A yoke grips each ball joint of a robot's arm from both sides. One side is driven; the piece described here supports the other. Take z outward from the joint's middle plane, and y along the limb from the joint's axis.

- Bearing: 40 × 52 × 7 mm, from z = 28 to 35. The outer ring is pressed into this piece.
- Joint: it turns against this piece, and beside the bearing it reaches out to z = 27.8.
- Limb: a lug 12 mm wide, its outer face at z = 31, starts at y = 39. It has M4 threads at y = 44 and 54. The limb's collar begins at y = 60.
- Cover: it clears this piece up to z = 36.3 and is held by an M3 screw on the side away from the limb, 30.5 mm from the axis.
- A 5 mm cable crosses 16 mm beside the centre line on its way to the limb, its underside as low as z = 34.5. Seen from outside with the limb pointing down, it lies on the right.
- Load: 1.7 kN along the limb when a falling arm meets its stop.
- 40 a year.

Only a flat lever fits between the joint and its cover, so I mill it from 7 mm of 7075, from z = 29 to 36.

The bearing seat is 51.99 mm and 6 mm deep. A lip 1 mm thick with a 49 mm bore stops the ring from outside, and the rim round the seat is 3 mm thick.

Toward the limb the plate narrows to a stem 20 mm wide that ends at 59.5 mm, just short of the collar. A groove 12 mm wide and 2 mm deep fits over the lug, so sideways load goes into its flanks. Two countersunk M4 screws hold the stem flush under the cover, and their cones also locate it along the limb. If friction gave nothing, each would shear at about 850 / 8.8 = 97 MPa.

Across the rim, 16 mm off centre, a channel 7 mm wide goes down to z = 34, so the cable is not pinched. A small ear opposite the stem carries the cover's M3 thread.

The part in OpenSCAD (millimetres):

```openscad
// Idler arm. z is the brief's, but the limb lies toward -y; the cable crosses on +x.

$fn = 180;
eps = 0.01;

M3 = 3;
M4 = 4;
M4_CLEAR = 4.5;
SUNK = 2.24;  // ISO 10642 head, in diameters
LEAD = 0.5;  // lead-in chamfer of seats and spigots
SEAT_TIGHT = 0.01;
outside = 52;  // of the 6808 bearing
top = 63;
DRIVE_MIDDLE = 28;  // depth of a small drive's middle plane
CABLE_HOLE = 7;
low = 29;
high = 36;
YOKE_HALF = 10;
YOKE_END = 59.5;
YOKE_SCREWS = [-44, -54];
YOKE_LUG = [21, 31, 6, 39];  // inner and outer face, half width, top
CAP_EAR = 30.5;
YOKE_CABLE_X = 16;  // its channel over the idler arm
YOKE_CABLE_FLOOR = 34;

// Rounds the inner corners of an outline.
module round_corners(radius) {
    offset(r = -radius) offset(delta = radius) children();
}

// A hole down from z = 0, with an optional 45 degree lead-in.
module drill(d, depth, lead = 0) {
    translate([0, 0, -depth]) cylinder(d = d, h = depth + eps);
    if (lead > 0)
        translate([0, 0, -lead])
            cylinder(r1 = d / 2, r2 = d / 2 + lead + eps, h = lead + eps);
}

module yoke_arm(radius) {
    round_corners(5) {
        round_corners(6) {
            circle(radius);
            hull() {
                circle(YOKE_HALF);
                translate([0, YOKE_HALF - YOKE_END]) circle(YOKE_HALF);
            }
        }
        translate([0, CAP_EAR]) circle(4.5);
    }
}

// The groove that keys an arm on the collar's lug, and its two screws.
module keyed_end() {
    half = YOKE_LUG[2];
    corner = 3.5;
    translate([0, 0, low - eps])
        linear_extrude(YOKE_LUG[1] - low + eps)
            hull() {
                for (s = [-1, 1])
                    translate([s * (half - corner), 4 - YOKE_LUG[3] - corner])
                        circle(corner);
                translate([-half, -YOKE_END - 5]) square([2 * half, 1]);
            }
    for (y = YOKE_SCREWS)
        translate([0, y, high])
            drill(M4_CLEAR, high - low + eps, lead = (SUNK * M4 - M4_CLEAR) / 2);
}

difference() {
    translate([0, 0, low])
        linear_extrude(high - low) yoke_arm(outside / 2 + 3);
    keyed_end();
    translate([0, 0, low]) mirror([0, 0, 1])
        drill(outside - SEAT_TIGHT, top - DRIVE_MIDDLE - low, lead = LEAD);
    translate([0, 0, high]) drill(outside - 3, high - low + eps);
    translate([0, CAP_EAR, high]) drill(M3, high - low + eps);
    translate([YOKE_CABLE_X - CABLE_HOLE / 2, -YOKE_END, YOKE_CABLE_FLOOR])
        cube([CABLE_HOLE, YOKE_END, high - low]);
}
```
